Each of the motor's twelve stator teeth needs a coil, 144,000 a year in all. Four in series make a phase of a three-phase star with eight poles; the magnets send 0.91 mWb through a tooth, and the motor must give 6.55 Nm at no more than 7.5 A rms. With its insulation the tooth is 8.5 mm wide and 76.3 mm long, and a rounded crown of 3.95 mm radius rises 7.25 mm beyond each end. The winding room runs from 28.25 to 38.25 mm from the shaft's axis. Planes 15° to either side of the tooth's middle part it from the next coils, and 0.35 mm before each plane must stay free for paper. Both ends go to a circuit board lying 16.8 to 18.8 mm behind the stack, with 1.2 mm holes. The coil is potted in resin.

Torque sets the turns. One turn a coil gives 1.5 x 4 pole pairs x 4 coils x 0.00091 Wb x 10.6 A = 0.23 Nm, so 6.55 Nm needs 28.3, and the coil has 29.

Enamelled copper wire of 1 mm is wound directly on the tooth at 1.1 mm pitch, in layers of 9, 8, 8 and 4. The wedge between teeth limits the outer layers: a fifth turn in the last one would come within 0.32 mm of the dividing plane, and the paper needs 0.35.

At the front each turn is a plain half circle over the crown. At the rear the bend crosses over to the next row or layer, so all the crossings lie at one end. Both tails leave at the rear, run straight and stand 1 mm out of the board for soldering. At 7.5 A the copper carries 9.5 A/mm², which relies on the resin to take its heat away.

The model, in CadQuery:

```python
"""Coil. The z axis is the shaft's, rearward from the stack's front end; y points outward along the tooth's middle."""

import cadquery as cq

LAMINATIONS, LAMINATION_T = 218, 0.35
STACK_L = LAMINATIONS * LAMINATION_T
TOOTH_W = 8
SLOT_OUT = 38.5
LINER_T, LINER_OVER = 0.25, 3  # the paper stands out of the stack and laps the crowns: 3 of creepage from wire to iron
CROWN_R, CROWN_UP = TOOTH_W / 2 + LINER_T, LINER_OVER  # the wire bends beyond the paper's end
CAP_OUTER = (19, 16.8)
WIRE_D, ENAMEL, WIRE_PITCH, LAYER_BULGE = 1.0, 0.01, 1.1, 0.45
LAYERS = [range(8, -1, -1), range(8), range(7, -1, -1), range(4)]  # rows in the order wound: 29 turns
RING_T = 2
TAIL = CAP_OUTER[1] + RING_T + 1
TURNS = [(CROWN_R + WIRE_D / 2 + ENAMEL + layer * WIRE_PITCH, SLOT_OUT - LINER_T - (row + 0.5) * WIRE_PITCH,
          STACK_L + CROWN_UP + (2 * layer + (row == rows[-1])) * LAYER_BULGE)
         for layer, rows in enumerate(LAYERS) for row in rows]
COIL_START = (-TURNS[0][0], TURNS[0][1])

path = []
here = cq.Vector(*COIL_START, STACK_L + TAIL)
for (r, y, back), following in zip(TURNS, TURNS[1:] + [None]):
    left, right = cq.Vector(-r, y, -CROWN_UP), cq.Vector(r, y, -CROWN_UP)
    rear = cq.Vector(r, y, back if following else STACK_L + TAIL)
    path.append(cq.Edge.makeLine(here, left))
    path.append(cq.Edge.makeThreePointArc(left, cq.Vector(0, y, -CROWN_UP - r), right))
    path.append(cq.Edge.makeLine(right, rear))
    if following:  # the rear bend crosses over to the next row or layer
        here = cq.Vector(-following[0], following[1], back)
        path.append(cq.Edge.makeTangentArc(rear, cq.Vector(0, 0, 1), here))

coil = (
    cq.Workplane("XY", origin=(0, 0, STACK_L + TAIL))
    .moveTo(*COIL_START)
    .circle(WIRE_D / 2 + ENAMEL)
    .sweep(cq.Workplane(obj=cq.Wire.assembleEdges(path)), transition="transformed", clean=False)
)

result = coil
```
